Rain and clippings must stay out of a steel box on a mower, 536 mm wide and 218 mm long, whose rim is level over the front 106 mm and then falls at 15° to the rear. Its cover swings up about two hinges on the front, whose leaves need a flat upright face 10 mm high, and is held shut by two latches that hook on to a similar face at the rear. A bow handle with M4 screws 88 mm apart goes on the slope. The machine is opened by hand in the field, and 200 covers are needed a year.

The cover follows the rim, so it is one sheet with a 15° crease and a turned-down edge all round. DC01 of 1.5 mm folds cleanly and keeps the weight near 1.7 kg, which one hand lifts. Laser and brake need no tool of their own for 200 a year.

The skirts are 14 mm deep. They carry water past the rim, stiffen the sheet, and give hinges and latches their 10 mm faces. There is 1.5 mm between skirt and box at the front and rear, and 5.5 mm at the sides, which makes the cover 550 × 224 mm.

Each side skirt is in two lengths with a gap at the crease. An unbroken one would crumple there, since the fold brings the lower edges 3.7 mm closer together. The gap is 6 mm at the top, so they never touch. But it also cuts 4 mm into the top sheet, as do the notches at the four corners. With only 1.5 mm at the sides, the sheet would end there 1 mm inside the box's outer face, and rain would drip on to the rim and could get in. With 5.5 mm it ends 3 mm outside that face. So the notches and the gaps between the skirts can stay open, since the top reaches past the box all round, and nothing needs welding. Two 4.5 mm holes, 92 mm down the slope, take the handle's screws.

CAD program (build123d, mm):

```python
"""Lid."""

import math
from functools import cache
from build123d import *

X, Y, Z = Vector(1, 0, 0), Vector(0, 1, 0), Vector(0, 0, 1)
SIDES = {1: "right", -1: "left"}
CLEAR = {3: 3.4, 4: 4.5, 5: 5.5, 6: 6.6, 8: 9, 10: 11, 12: 13.5, 20: 20.5}  # clearance holes
TOP_X, TOP_L, TOP_T = 268, 218, 1.5
LID_Z, LID_RIDGE, LID_SLOPE, LID_SKIRT, LID_GAP = 555, 112, 15, 14, 1.5
LID_SIDE_GAP = 5.5  # keeps the notches in the top sheet 3 outside the box
HANDLE_W, HANDLE_DOWN = 88, 92


def corner_arc(before, at, after, r):
    """Start, middle and end of the arc of radius r in a corner."""
    u, v = (before - at).normalized(), (after - at).normalized()
    half = math.acos(u.dot(v)) / 2
    return at + u * (r / math.tan(half)), at + (u + v).normalized() * (r / math.sin(half) - r), at + v * (r / math.tan(half))


def chain(corners):
    """Lines and arcs through corners, each one point or the three of an arc."""
    edges = []
    for a, b in zip(corners, corners[1:]):
        if (a[-1] - b[0]).length > 1e-6:
            edges.append(Edge.make_line(a[-1], b[0]))
        if len(b) == 3:
            edges.append(Edge.make_three_point_arc(*b))
    return edges


def outline(points):
    """A face from corners (u, v) or (u, v, radius)."""
    if sum(a[0] * b[1] - b[0] * a[1] for a, b in zip(points, points[1:] + points[:1])) < 0:
        points = points[::-1]
    p = [Vector(*q[:2]) for q in points]
    corners = [corner_arc(p[k - 1], p[k], p[(k + 1) % len(p)], q[2]) if len(q) > 2 and q[2] else (p[k],) for k, q in enumerate(points)]
    return Face(Wire(chain(corners + corners[:1])))


def folded(points, t, r=None):
    """Section of folded sheet: the points lie on one face, the metal to their left; a third number is that bend's inside radius."""
    p = [Vector(*q[:2]) for q in points]
    left = [Z.cross(b - a).normalized() for a, b in zip(p, p[1:])]
    near, far = [], []
    for k, q in enumerate(points):
        a, b = left[max(k - 1, 0)], left[min(k, len(left) - 1)]
        inside, turn = q[2] if len(q) > 2 else r or t, a.cross(b).Z
        other = p[k] + (a + b) * (t / (1 + a.dot(b)))
        radii = (0, 0) if abs(turn) < 1e-9 else (inside + t, inside) if turn > 0 else (inside, inside + t)
        near.append((q[0], q[1], radii[0]))
        far.append((other.X, other.Y, radii[1]))
    return outline(near + far[::-1])


def side_plane(x=0):
    return Plane.YZ.offset(x)


def drill(d, starts, way, depth):
    add([Solid.make_cylinder(d / 2, depth, Plane(p, z_dir=way)) for p in starts], mode=Mode.SUBTRACT)


def lid_height(y, below=0):
    """Height of the lid's top at y, less a thickness."""
    slope = math.radians(LID_SLOPE)
    return min(LID_Z - below, LID_Z - (LID_RIDGE - y) * math.tan(slope) - below / math.cos(slope))


LID_PLANE = Plane((0, LID_RIDGE, LID_Z), x_dir=X, z_dir=Z.rotate(Axis.X, LID_SLOPE))


@cache
def make_lid():
    t, over = TOP_T, LID_GAP + TOP_T
    x, rear, front = TOP_X + LID_SIDE_GAP + t, -over, TOP_L + over
    skirts = folded([(x, -LID_SKIRT), (x, 0), (-x, 0), (-x, -LID_SKIRT)], t)
    with BuildPart() as p:
        top = [(front, LID_Z - LID_SKIRT), (front, LID_Z), (LID_RIDGE, LID_Z), (rear, lid_height(rear)), (rear, lid_height(rear) - LID_SKIRT)]
        extrude(side_plane(2 * t + 1 - x) * folded(top, t), 2 * (x - 2 * t - 1), dir=X)
        extrude(Pos(0, LID_RIDGE + 3, LID_Z) * (Plane.XZ * skirts), front - LID_RIDGE - 7, dir=Y)
        extrude(LID_PLANE * Pos(0, -3, 0) * (Plane.XZ * skirts), LID_RIDGE - 1, dir=-LID_PLANE.y_dir)
        drill(CLEAR[4], [LID_PLANE.from_local_coords((s * HANDLE_W / 2, -HANDLE_DOWN)) for s in SIDES], -LID_PLANE.z_dir, t)
    return p.part


result = make_lid()
```
